A carriage runs on one rail above its beam and one on the beam's side. Your part ties a side guide block to the carriage plate.

Datum: beam centreline and underside; lengths from the block's middle. The block's mounting face is upright at y -129 and looks outward. It is 48 mm high, centred on z 67.5, and 84 mm long with its end caps, with M6 threads on 35 × 35 mm, 8 mm deep. Its height can vary by 0.26 mm either way. The carriage plate offers a flat underside at z 126, from y -144.5 to -114.5 and 84 mm long, with M8 screws at y -130, 27 mm apart, reaching 19 mm down. Inward of y -114.5 the plate hangs 4 mm lower, to z 122.

Worst loads, one at a time: 8.1 kN sideways or 4.7 kN up or down, at the block's middle. The tool's users want nothing beyond y -150. 300 a year.

The sideways load bends the bracket like a hanging arm, so thickness matters most. It is 84 mm long and 29.5 mm thick under the carriage plate. Behind the block 15.5 mm remains. At the top of the seat that neck sees 8,100 × 24.3 mm over 84 × 15.5² / 6, which is 59 MPa.

Screw friction carries the vertical load. If it slips, a shoulder above the block and a lip below catch it. Both stand 0.3 mm off, more than the 0.26 mm the block can vary, so the block finds its own height before it is tightened.

Sideways the bracket needs freedom too. An inner face at y -114.5 would touch the plate's step with no gap, so a tenth of a millimetre of error could hold the seat off the block, and the M6 screws would then strain the guides. So the inner face stands 0.5 mm back from the step, at y -115, and the seat alone meets its neighbour.

I mill it from 6061-T6 and anodise it. The top face and the block seat are cut in one set-up, because their squareness decides how freely the carriage runs. Three M8 threads, 22 mm deep, take the plate's screws. The four M6 screws are sunk into the outer face.

The model, in build123d:

```python
"""Side bracket."""

from build123d import *

def grid(xs, ys):
    return [(x, y) for x in xs for y in ys]


def both(*sizes):
    return sorted(sign * size for size in sizes for sign in (-1, 1))


PITCH = {4: 0.7, 5: 0.8, 6: 1.0, 8: 1.25, 10: 1.5}
TAP_DRILL = {4: 3.3, 5: 4.2, 6: 5.0, 8: 6.8, 10: 8.5}
CLEARANCE = {4: 4.5, 6: 6.6, 8: 9.0, 10: 11.0}
COUNTERBORE = {4: (8, 4.2), 6: (11, 6.5), 8: (14, 8.2)}  # diameter, depth
RUN_OUT = 3  # pitches drilled past a blind thread
BEAM_W = 180
GRID = 45
OUTER_SLOT = 1.5 * GRID
RAIL_SEAT_DEPTH = 1
SIDE_FOOT_Y = RAIL_SEAT_DEPTH - BEAM_W / 2
BLOCK_W = 48
BLOCK_H = 40
BLOCK_HOLES = grid(both(17.5), both(17.5))
TABLE_Z = 147
FRONT_Y = -BEAM_W / 2 - 54.5
BRACKET_L, BRACKET_T, BRACKET_TOP, BRACKET_BOTTOM = 84, 30, 126, TABLE_Z - 108.5
BRACKET_BEVEL, BRACKET_EDGE, LIP_Y = 4, 1, -120
STEP_PLAY = 0.5  # between the inner face and the plate's step: sideways only the seat locates the bracket
SIDE_SEAT_Y = SIDE_FOOT_Y - BLOCK_H
LIP_PLAY = 0.3  # above and below: the side blocks find their own height in the seat
SIDE_SEAT_Z = (OUTER_SLOT - BLOCK_W / 2 - LIP_PLAY, OUTER_SLOT + BLOCK_W / 2 + LIP_PLAY)
BRACKET_SCREWS = grid((-27, 0, 27), [-130])
BRACKET_THREAD = 22


def tapped(size, depth):
    """A blind thread at each current location."""
    Hole(size / 2, depth)
    Hole(TAP_DRILL[size] / 2, depth + RUN_OUT * PITCH[size])


def counterbored(size, bore=None):
    """A cap screw's through hole at each current location."""
    diameter, depth = bore or COUNTERBORE[size]
    CounterBoreHole(CLEARANCE[size] / 2, diameter / 2, depth)


inner, (low, high) = FRONT_Y + BRACKET_T - STEP_PLAY, SIDE_SEAT_Z
with BuildPart() as bracket:
    with BuildSketch(Plane.YZ) as section:
        Polygon((FRONT_Y, BRACKET_BOTTOM), (LIP_Y, BRACKET_BOTTOM), (LIP_Y, low), (SIDE_SEAT_Y, low),
                (SIDE_SEAT_Y, high), (inner, high), (inner, BRACKET_TOP), (FRONT_Y, BRACKET_TOP), align=None)
        chamfer(section.vertices().sort_by_distance((FRONT_Y, BRACKET_BOTTOM))[0], BRACKET_EDGE)
    extrude(amount=BRACKET_L / 2, both=True)
    chamfer(bracket.edges().filter_by(Axis.Z).group_by(Axis.Y)[-1], BRACKET_BEVEL)
    with Locations((0, 0, BRACKET_TOP)), Locations(BRACKET_SCREWS):
        tapped(8, BRACKET_THREAD)
    with Locations(Plane.XZ.offset(-FRONT_Y)), Locations((0, OUTER_SLOT)), Locations(BLOCK_HOLES):
        counterbored(6)

result = bracket.part
```
